Design the fitting through which a mower's petrol tank feeds its fuel tap. The tap is bought: M16 x 1.5, with 10 mm of thread above a sealing shoulder 22 mm across.

The datum is the underside of the tank's sump, on the axis of its hole. The hole is 21.4 mm wide in 2 mm steel sheet, in the middle of a flat about 50 x 70 mm. The tap comes in from below.

Water collects at the bottom of the sump and must run out with the fuel, so nothing may stand above the sheet's inner face. Expect 15 N m when the tap is tightened, and petrol on every surface. The tank is steel. 600 pieces a year.

Two millimetres of sheet cannot hold a 1.5 mm pitch thread, so the tap needs a boss. I turn it from bar of mild steel S235, which welds to the tank.

The boss stands below the floor. A spigot 21 mm across fills the hole and is 2 mm long, exactly the sheet's thickness, so its end lies flush with the sump's inside and water is not dammed up.

Under the sheet the boss is 24 mm across and 10 mm long. The step of 1.5 mm all round seats it square and gives the weld an edge.

The thread runs right through, 12 mm in all. The tap's 10 mm engage fully and end below the sump's inner face. The wall outside the thread is 4 mm, and 2.5 mm in the spigot, which the tap's thread does not reach.

The lower face is turned flat for the tap's seal, with only a 0.5 mm chamfer at its rim, so the tap's 22 mm shoulder bears on a ring 3 mm wide. Thread and face are masked for the coat.

The model, in FreeCAD:

```python
"""Tank outlet. A tapped boss, flush with the sump's floor, so that water drains out with the tap.

Drawn upside down: z = 0 is the underside of the sump, and z runs down towards the tap.
"""

import FreeCAD as App
import Part
from FreeCAD import Vector

SKIN = 2
OUTLET_D = 24
OUTLET_SPIGOT = 21
OUTLET_L = 10
OUTLET_THREAD = (16, 1.5)

bore, r = OUTLET_THREAD[0] / 2, OUTLET_D / 2
spigot = Part.makeCylinder(OUTLET_SPIGOT / 2, SKIN, Vector(0, 0, -SKIN))
body = Part.makeCylinder(r, OUTLET_L - 0.5)
rim = Part.makeCone(r, r - 0.5, 0.5, Vector(0, 0, OUTLET_L - 0.5))
hole = Part.makeCylinder(bore, SKIN + OUTLET_L + 2, Vector(0, 0, -SKIN - 1))
boss = body.multiFuse([spigot, rim]).removeSplitter().cut(hole)

result = boss
Part.show(result)
```
